Installers open this cover to wire a flameproof gas meter, often outdoors and in gloves, after it has been shut for years. All depths are measured inwards from its rim.

- Housing side: a spigot with M108 × 1.5 thread, 14 mm long, and a 105 × 2.5 O-ring in a 105 mm groove over the first 3.15 mm. The rim stops on a face 122 mm across.
- Contents: boards 82 mm across whose last face lies at 39 mm, plus 15 mm for terminals and wires.
- Opening: by any steel bar up to 10 mm thick.
- Locking: a slanted M3 set screw with a 2.3 mm tip reaches the rim near radius 57. Backing off to a locking place may open the joint 0.1 mm at most.
- Strength: 10 bar from an inner explosion, with at least five threads and 8 mm engaged.
- IP67; 1,500 a year.

A deep cup with lugs on its end would waste most of a solid billet, so it is gravity die cast in A356 with 1.5° draft. The socket and rim are then turned in one chucking and the finish is powder coat.

The floor lies 57 mm deep, 3 mm past the terminals' room. The end is 8 mm thick: as a clamped plate at 10 bar it sees 0.75 × 1 × 50.5² / 8² = 30 MPa.

Two lugs, 70 mm long and 7 mm high, stand 11 mm apart on the end. A 10 mm bar laid between them turns a stiff cover without a special tool. Their roots are rounded at 1.5 mm.

The mouth is bored 109.2 mm, which squeezes the O-ring 16%, and 9.5 mm of thread engages: just over six threads. The rim has 28 pockets, each 1.2 mm deep, so the next one is at most 1.5 / 28 = 0.054 mm of travel away.

CAD program (CadQuery, mm):

```python
"""Rear cover."""

from math import radians, tan
import cadquery as cq

EDGE = 0.5  # break on turned edges
DRAFT = tan(radians(1.5))  # castings and mouldings
PITCH = 1.5
MOUTH_OVER = 1.2
MOUTH_L = 3.5
LEAD_IN, LEAD_IN_ANGLE = 0.5, 30
CASE_R = 61
CAST_FILLET = 1.5
COVER_THREAD = 108
REAR_L, REAR_CORNER = 65, 5
SOCKET_THREAD_L, SOCKET_L = 16, 20
REAR_BORE, REAR_END_T = 103, 8
LUG_L, LUG_T, LUG_H, LUG_GAP = 70, 7, 7, 11
RIM_L = 9
POCKETS, POCKET_R, POCKET_L, POCKET_W, POCKET_DEPTH = 28, 57.8, 10.5, 4, 1.2

MOUTH_R, CORE_R = (COVER_THREAD + MOUTH_OVER) / 2, (COVER_THREAD - PITCH) / 2
COVER_MOUTH = [(MOUTH_R + LEAD_IN, 0), (MOUTH_R, LEAD_IN / tan(radians(LEAD_IN_ANGLE))), (MOUTH_R, MOUTH_L)]
COVER_SOCKET = [*COVER_MOUTH, (COVER_THREAD / 2, MOUTH_L), (COVER_THREAD / 2, SOCKET_THREAD_L), (CORE_R, SOCKET_THREAD_L), (CORE_R, SOCKET_L)]
COVER_RIM = [(CASE_R - EDGE, 0), (CASE_R, EDGE)]

REAR_FLOOR, REAR_THROAT = REAR_L - REAR_END_T, (REAR_BORE / 2, SOCKET_L + 2)

outline = [(CASE_R, RIM_L), (CASE_R - (REAR_L - RIM_L) * DRAFT, REAR_L), (0, REAR_L), (0, REAR_FLOOR),
           (REAR_BORE / 2 - (REAR_FLOOR - SOCKET_L) * DRAFT, REAR_FLOOR), REAR_THROAT]
body = (
    cq.Workplane("XZ")
    .polyline(COVER_RIM + outline + COVER_SOCKET[::-1])
    .close()
    .revolve(360, (0, 0, 0), (0, 1, 0))
    .edges(cq.selectors.BoxSelector((-1, -1, REAR_FLOOR - 1), (1, 1, REAR_FLOOR + 1)))
    .fillet(4)
    .faces(">Z")
    .edges("%CIRCLE")
    .fillet(REAR_CORNER)
)

pockets = (
    cq.Workplane("XY")
    .polarArray(POCKET_R, 0, 360, POCKETS)
    .slot2D(POCKET_L, POCKET_W, 90)
    .extrude(POCKET_DEPTH)
)

# a bar between these lugs turns the cover
lugs = (
    cq.Workplane("XY", origin=(0, 0, REAR_L))
    .rarray(1, LUG_GAP + LUG_T, 1, 2)
    .slot2D(LUG_L, LUG_T)
    .extrude(LUG_H, taper=3)
)

# the lugs' roots and top edges, without the cover's own rim
cover = (
    body.cut(pockets)
    .union(lugs)
    .edges()
    .filter(lambda e: e.Center().z > REAR_L - EDGE and e.BoundingBox().zlen < EDGE and e.Length() < 2 * LUG_L)
    .fillet(CAST_FILLET)
)

result = cover
```
